Each battery of our drone hangs in an open-topped bay under the hub's lower plate. The bay is made of two identical pieces, one turned half round about the vertical. Design that piece. We need 400 a year.

The battery is 157 mm long, 138 mm wide and weighs 8.5 kg. It drops in through a window in the plate, whose centre lies 10 mm from the bay's centre along its length. Its foot comes to rest 175.5 mm below the plate, on six rubber buffers that are 4 mm high under load. Their stems push into 7 mm holes, 54 mm to either side of the bay's centre line, at the middle and 50 mm before and behind it.

The plate has 4.2 mm holes 84 mm to either side of the centre line and 60 mm before and behind the middle. Rain gets in and must not stand.

Two equal pieces can make a box if each brings one long side, one end and half the floor. I cut the blank by laser from 1.52 mm 5052-H32, which bends tightly and welds well. The half floor, the side and a 21 mm flange are folded in one run, and the end wall is folded from the side. Two halves are welded along the floor's middle and where each end meets the other half.

The finished bay is 184 x 145 mm outside and 181 mm deep. That leaves 2 mm beside the battery and at its nearer end, and puts the floor 4 mm under its foot, as the buffers need.

The bends stop short of the corners. This spares them from tearing and leaves them open, so that rain runs out. The flange lies under the plate with two 4.2 mm rivet holes, and the half floor has three 7 mm holes for buffers.

CAD program (CadQuery, mm):

```python
"""Bay half. A side with its flange, half the floor and one end; two are welded into a battery bay, whose open corners drain."""

import cadquery as cq


def corners(x, y):
    return [(x, y), (-x, y), (-x, -y), (x, -y)]


SHEET_T = 1.52
BEND_R = 1.6
RIVET_HOLE = 4.2
BAY_L, BAY_W, BAY_DEPTH, BAY_FLANGE = 184, 145, 181, 21
BAY_RIVETS = corners(60, 84)
BUFFER_HOLE = 7
BUFFER_SPOTS = [(x, 54) for x in (-50, 0, 50)]


def holes(z, spots, d, depth):
    """Holes that go down from a plane."""
    return cq.Workplane("XY", origin=(0, 0, z)).pushPoints(spots).circle(d / 2).extrude(-depth)


x, y, corner = BAY_L / 2, BAY_W / 2, BEND_R + SHEET_T

side = (
    cq.Workplane("YZ", origin=(SHEET_T - x, 0, 0))
    .moveTo(0, -BAY_DEPTH)
    .lineTo(y - corner, -BAY_DEPTH)
    .tangentArcPoint((corner, corner))
    .lineTo(y, -corner)
    .tangentArcPoint((BEND_R, BEND_R))
    .lineTo(y + BAY_FLANGE, -SHEET_T)
    .lineTo(y + BAY_FLANGE, 0)
    .lineTo(y + BEND_R, 0)
    .tangentArcPoint((-corner, -corner))
    .lineTo(y - SHEET_T, corner - BAY_DEPTH)
    .tangentArcPoint((-BEND_R, -BEND_R))
    .lineTo(0, SHEET_T - BAY_DEPTH)
    .close()
    .extrude(BAY_L - SHEET_T - corner)
)

end = (
    cq.Workplane("XY", origin=(0, 0, -corner))
    .moveTo(0, y)
    .lineTo(x - corner, y)
    .tangentArcPoint((corner, -corner))
    .lineTo(x, -y)
    .lineTo(x - SHEET_T, -y)
    .lineTo(x - SHEET_T, y - corner)
    .tangentArcPoint((-BEND_R, BEND_R))
    .lineTo(0, y - SHEET_T)
    .close()
    .extrude(-(BAY_DEPTH - 2 * corner))
)

half = (
    side.union(end)
    .cut(holes(0, BAY_RIVETS[:2], RIVET_HOLE, SHEET_T))
    .cut(holes(SHEET_T - BAY_DEPTH, BUFFER_SPOTS, BUFFER_HOLE, SHEET_T))
)

result = half
```
